We need the fixed half of a hand-set dovetail slide that trims a welding torch by ±30 mm. Four go in each machine, 80 a year. The torch must stay put to a few hundredths once set.

The moving table is 80 mm long and 80 mm wide, of cast iron, with 60° flanks and a bronze gib. A Tr12 screw runs along the middle, 19 mm above the base's underside; its nut is 21 mm wide and reaches down to 8.5 mm. A bearing plate closes each end with two M6 screws, 24 mm each side of the middle and 11 mm up. These plates are also the travel stops.

The base bolts to a face with two M8 threads on its centreline, 44 mm apart. It carries 12 kg, hanging 130 mm out. Spatter and dust are about.

Cast iron slides well on the iron table and the bronze gib, and stays still after machining. Continuous-cast bar needs no pattern. The shoulders and both flanks are milled from one zero, so the table moves straight.

The length is 80 + 2 × 30 = 140 mm: the table is fully supported at both ends of its travel and then meets the end plates. The body is 70 mm wide with shoulders at 22 mm. The dovetail rises 10 mm more and is 50 mm wide at the top.

A 22 mm channel down the middle gives the nut 0.5 mm each side and leaves an 8 mm floor. Two countersunk M8 holes lie in that floor, so their heads pass under the nut. The channel leaves 8 mm of iron each side at the dovetail's neck. The solid flanks below take the M6 threads, 13 mm deep.

The model, in CadQuery:

```python
"""Short slide base."""

import math
import cadquery as cq

PITCH = {3: 0.5, 4: 0.7, 5: 0.8, 6: 1, 8: 1.25, 10: 1.5, 12: 1.75, 16: 2, 20: 2.5}  # ISO metric coarse
CLEAR = {3: 3.4, 4: 4.5, 5: 5.5, 6: 6.6, 8: 9, 10: 11, 12: 13.5}  # ISO 273 medium
SHORT_TRIM = 30
SLIDE_W = 70
SLIDE_SHOULDER = 22
DOVETAIL_H = 10
DOVETAIL_W = 50
CHANNEL_W = 22
CHANNEL_FLOOR = 8
TABLE_L = 80
TABLE_ROWS = (-22, 22)
END_SCREWS = [(-24, 11), (24, 11)]


def tapped(body, size, depth):
    """A blind thread at each point, with the tap drill three pitches deeper."""
    drill = round(size - PITCH[size] + 0.01, 1)
    return body.cboreHole(drill, size, depth, depth + 3 * PITCH[size])


def countersunk(body, size):
    """A through hole at each point for an ISO 10642 screw."""
    return body.cskHole(CLEAR[size], 2 * 1.12 * size, 90)


SLIDE_TOP = SLIDE_SHOULDER + DOVETAIL_H


def flank(z):
    """From the slide's middle to the dovetail's flank, at that height."""
    return DOVETAIL_W / 2 + (z - SLIDE_TOP) * math.tan(math.radians(30))


half = TABLE_L / 2 + SHORT_TRIM

# The section's +y side, from the bottom edge round to the channel floor
side = [
    (SLIDE_W / 2, 0),
    (SLIDE_W / 2, SLIDE_SHOULDER),
    (flank(SLIDE_SHOULDER), SLIDE_SHOULDER),
    (flank(SLIDE_TOP), SLIDE_TOP),
    (CHANNEL_W / 2, SLIDE_TOP),
    (CHANNEL_W / 2, CHANNEL_FLOOR),
]
base = (
    cq.Workplane("YZ")
    .polyline(side + [(-y, z) for y, z in reversed(side)])
    .close()
    .extrude(half, both=True)
)

# Table screws, sunk into the channel floor
floor = cq.Workplane("XY", origin=(0, 0, CHANNEL_FLOOR))
base = countersunk(base.copyWorkplane(floor).pushPoints([(x, 0) for x in TABLE_ROWS]), 8)

# End screws; the ZY plane takes its points as (z, y)
right_end = cq.Workplane("YZ", origin=(half, 0, 0))
left_end = cq.Workplane("ZY", origin=(-half, 0, 0))
base = tapped(base.copyWorkplane(right_end).pushPoints(END_SCREWS), 6, 13)
base = tapped(base.copyWorkplane(left_end).pushPoints([(z, y) for y, z in END_SCREWS]), 6, 13)

result = base
```
